- Slanting strut that keeps the bed of a vacuum gripper from swaying sideways under its hanger.
- Datum: underside of the hanger's cross beam, on the gripper's centre line.
- Cross beam: aluminium, 50.8 mm wide, reaching 97 to either side of the centre line. A mirrored strut lands on its other half.
- Bed: a flat aluminium plate, its top 317.45 below the datum.
- A rail stands on the bed with its inner face 465 from the centre line. The strut should land close to it.
- Force along the strut: up to 1 kN, push or pull.
- Every gram counts against the payload. Indoors.
- Four in each gripper: 1,600 a year.

A straight tube with welded ends is the lightest simple answer. I saw it from 6063-T6 box section, 31.75 square with a 3.18 wall.

It runs from 32 beside the centre line to 431, so it spans 399 sideways and 317 down and is 510 long on its axis. Both landing faces are level, so both cuts are parallel, 51.5° from square, and one saw setting makes them all. Cut that way, each end covers 51 mm. The top end stays 6.5 from the centre line, clear of the mirrored strut, and the foot stops 8.5 short of the rail, which leaves the foot's other three sides free for a full weld.

At 1 kN the tube sees 1,000 / 363 = 3 MPa, and its elastic buckling load is above 100 kN. The wall is there for welding, as a thinner one burns through easily.

The model, in build123d:

```python
"""Gripper brace. Drawn upright, not in place: the origin is the middle of its top cut, and z runs along the tube to the foot."""

import math
from collections import namedtuple
from build123d import *

Z = Vector(0, 0, 1)


def outline(corners):
    """A face through corners (x, y) or (x, y, radius)."""
    points = [Vector(c[0], c[1]) for c in corners]
    if sum(a.cross(b).Z for a, b in zip(points, points[1:] + points[:1])) < 0:
        return outline(corners[::-1])
    bends = []
    for k, (p, corner) in enumerate(zip(points, corners)):
        r = corner[2] if len(corner) > 2 else 0
        back, on = (points[k - 1] - p).normalized(), (points[(k + 1) % len(points)] - p).normalized()
        half = math.acos(max(-1, back.dot(on))) / 2
        bends.append([p + back * (r / math.tan(half)), p + (back + on).normalized() * (r / math.sin(half) - r), p + on * (r / math.tan(half))] if r else [p])
    edges = []
    for bend, after in zip(bends, bends[1:] + bends[:1]):
        edges += [Edge.make_three_point_arc(*bend)] if len(bend) > 1 else []
        edges += [Edge.make_line(bend[-1], after[0])] if (bend[-1] - after[0]).length > 1e-6 else []
    return Face(Wire(edges))


def block(corners, z0, z1, edge=0, on=Plane.XY):
    """An outline extruded from z0 to z1, with both rims rounded."""
    with BuildPart() as part:
        extrude(Pos(0, 0, z0) * outline(corners), z1 - z0)
        if edge:
            fillet(part.faces().filter_by(Plane.XY).edges(), edge)
    return on * part.part.solid()


BED_Z = -400
RAIL_H = 76.2
RAIL_Y = 465
BEAM_Y = 110
STRUT_W = 31.75
THIN_WALL = 3.18
BRIDGE_T = 6.35
STRUT_TOP = Vector(215, BEAM_Y, -BRIDGE_T - RAIL_H / 2)
BRACE_TOP, BRACE_FOOT = Vector(STRUT_TOP.X, 32, -BRIDGE_T - RAIL_H), Vector(STRUT_TOP.X, RAIL_Y - 34, BED_Z)  # ends of the brace's axis; their heights count from the hanger's top, 82.55 above the datum
Mitred = namedtuple("Mitred", "long start end")  # a tube of the frame, and the angles of its two cuts
BRACE_LEAN = (BRACE_FOOT - BRACE_TOP).get_angle(-Z)
BRACE = Mitred((BRACE_FOOT - BRACE_TOP).length, BRACE_LEAN, BRACE_LEAN)


def box_tube(w, h, wall, z0, z1):
    with BuildPart() as part:
        with BuildSketch(Plane.XY.offset(z0)):
            Rectangle(w, h)
            Rectangle(w - 2 * wall, h - 2 * wall, mode=Mode.SUBTRACT)
        extrude(amount=z1 - z0)
    return part.part


cut = BRACE

start, end = (STRUT_W * math.tan(math.radians(angle)) for angle in (cut.start, cut.end))
with BuildPart() as part:
    add(box_tube(STRUT_W, STRUT_W, THIN_WALL, -abs(start), cut.long + abs(end)))
    add(block([(-STRUT_W, -start), (STRUT_W, start), (STRUT_W, cut.long + end), (-STRUT_W, cut.long - end)], -STRUT_W, STRUT_W, on=Plane.XZ), mode=Mode.INTERSECT)

result = part.part
```
